Inside a robot's wrist, this shaft takes the drive from a mitre gear to the wave generator of the tool's reducer, at up to 4,600 rpm and 0.96 N m. Measured from the wrist centre along the shaft, the gear's 8 mm bore, with an M3 set screw at 16 mm, runs from 8 to 20 mm; two ball bearings, 8 × 19 × 6 mm with inner rings 11.5 mm across, stand at 20 to 26 and 44 to 50 mm; and the generator, with an 8 mm bore flattened by 0.5 mm over its last 8 mm, fills 50 to 62 mm and is held from the front by a 12 mm washer and an M4 screw. It runs in a greased, closed room at 5 to 40 °C, and 300 are needed a year.

Torque is no problem at 8 mm: even round the tapped end, 960 N mm over a section modulus of 94 mm³ gives 10 MPa. C45 without hardening is enough, since nothing rubs on the shaft. It is turned from bar, and the bearing seats are ground.

A 10 mm collar, 18 mm long, separates the bearings. Each is pressed up to it from its own end, and the collar stays below the 11.5 mm of the inner rings. The seats measure 8.004 mm, a light press. Gear and generator sit on 7.98 mm, so that they slide on and the bearings pass without scraping.

The shaft runs from 7.5 to 61.5 mm. It thus ends 0.5 mm inside the generator, and the washer clamps generator and bearing ring against the collar instead of bottoming on the shaft. Flats 0.5 mm deep, one at each end, take the set screw and the generator's flattened bore. The M4 thread is 8 mm deep.

The part in CadQuery (millimetres):

```python
"""J6 shaft."""

import cadquery as cq

LEAD = 0.5
PITCH = 0.7
TAP_DRILL = 3.3
SHAFT_FLAT = 0.5
BEARING_698 = (8, 19, 6, 11.5)
SHAFT_TIGHT = 0.004
BEVEL_BACK = 20
SHAFT_START = 7.5
SHAFT_COLLAR = 10
J6_REAR = -50

SHAFT_D, SLIP = BEARING_698[0], 0.02
GENERATOR_END = -J6_REAR + 12
J6_SHAFT_END = GENERATOR_END - LEAD
GENERATOR_TAP = (4, 8)  # its screw clamps the wave generator and the bearing's inner ring against the collar


def shaft_flats(end):
    """A flat at each end, for the set screw or the D-bore there."""
    flats = cq.Workplane("XY")
    for low, high in ((SHAFT_START - 6, BEVEL_BACK - 1), (end - 9, end + 6)):
        flat = cq.Workplane("XY", origin=(SHAFT_D / 2 - SHAFT_FLAT, 0, low)).box(
            SHAFT_FLAT + 0.2, 2 * SHAFT_D, high - low, centered=(False, True, False)
        )
        flats = flats.add(flat)
    return flats.combine()


def shaft_steps(bearing_end, end):
    """Its two bearings are pressed up to a collar; a slip fit where gear and generator sit."""
    width, seat = BEARING_698[2], SHAFT_D + SHAFT_TIGHT
    steps = [
        (SHAFT_D - SLIP, BEVEL_BACK),
        (seat, BEVEL_BACK + width),
        (SHAFT_COLLAR, bearing_end - width),
        (seat, bearing_end),
        (SHAFT_D - SLIP, end),
    ]
    points, begin = [(0, SHAFT_START)], SHAFT_START
    for d, z in steps:
        points += [(d / 2, begin), (d / 2, z)]
        begin = z
    return [*points, (0, end)]


def make_shaft(bearing_end, end, tap):
    size, depth = tap
    return (
        cq.Workplane("XZ")
        .polyline(shaft_steps(bearing_end, end))
        .close()
        .revolve(360, (0, 0), (0, 1))
        .faces("<Z or >Z")
        .edges()
        .chamfer(0.4)
        .cut(shaft_flats(end))
        .faces(">Z")
        .workplane(origin=(0, 0, end))
        .cboreHole(TAP_DRILL, size, depth, depth + 3 * PITCH)
    )


result = make_shaft(-J6_REAR, J6_SHAFT_END, GENERATOR_TAP)
```
